Hold the small mirror of a two-mirror telescope, and shade the slit behind the main mirror from direct daylight.

All heights are below the underside of the vaned support that carries the part.
- Support: a central bore of 12 mm; three M3 screws on a radius of 12 mm, reaching 4 mm below the datum. A 0.5 mm shim, lapped to set the focus, lies between.
- Mirror: aluminium 6061, 33 mm across, 12.6 g, flat back at 5.85 mm, bonded.
- Main mirror: 100 mm across, 121 mm down at its middle and 117 mm at its rim. Its light converges toward a point 34.5 mm above the datum; off-axis light needs 1 mm more on each side.
- Slit: 11 mm long, 173.4 mm down. It looks up through a tube of 22 mm bore that ends 71 mm down.

The part's shadow costs light, so keep it small. 20 g at launch, 0 to 40 °C. Four satellites a year, one each.

Two limits fix the skirt round the mirror. Seen from one end of the slit past the tube's rim, daylight is hidden only if the skirt's edge, 20.85 mm down, reaches a radius of 19.1 mm. At that height the converging light is 18.3 mm in radius, 19.3 mm off axis. A skirt of 38 mm inside and 40 mm outside, with a 1 mm wall, gives full shade and passes the middle's light; it trims a sliver for the slit's ends. It hides 16% of the main mirror's area.

The mirror sits in a recess of 33.04 mm, 2 mm deep. Seat and skirt are turned in one chucking, so they share an axis. An 11.96 mm pilot centres the part in its support through the shim.

The floor is 5.35 mm thick and tapped through for three M3 screws. They hold by 3.5 mm and end 1.85 mm short of the mirror.

It is 6061 like the mirror, so the bond is not strained by heat, and it is painted matt black. Recess, pilot, threads and the face on the shim are masked and stay bare: pilot and recess have only 0.02 mm of play a side, which a coat of paint would fill, and the mirror must be bonded to metal.

CAD program (CadQuery, mm):

```python
"""Secondary holder. z = 0 is the mirror's seat, 5.85 below the support's underside; z points up, toward the support."""

import math
import cadquery as cq


def ring(radius, count, start=0):
    turns = [math.radians(start + k * 360 / count) for k in range(count)]
    return [(radius * math.cos(a), radius * math.sin(a)) for a in turns]


SWIR_SECONDARY = (33, 0, 6, -130)
SECONDARY_HOLES, HOLDER_T, HOLDER_PILOT = ring(12, 3, 0), 5.35, 12
HOLDER = [(3, 0), (SWIR_SECONDARY[0] / 2 + 0.02, 0), (SWIR_SECONDARY[0] / 2 + 0.02, -2), (19, -2), (19, -15), (20, -15), (20, HOLDER_T - 0.5), (19.5, HOLDER_T),
          (HOLDER_PILOT / 2 - 0.02, HOLDER_T), (HOLDER_PILOT / 2 - 0.02, HOLDER_T + 3.7), (HOLDER_PILOT / 2 - 0.32, HOLDER_T + 4), (3, HOLDER_T + 4)]

holder = (
    cq.Workplane("XZ")
    .polyline(HOLDER).close()
    .revolve(360, (0, 0), (0, 1))
    .copyWorkplane(cq.Workplane("XY", origin=(0, 0, HOLDER_T)))
    .pushPoints(SECONDARY_HOLES)
    .hole(3, HOLDER_T)
)

result = holder
```
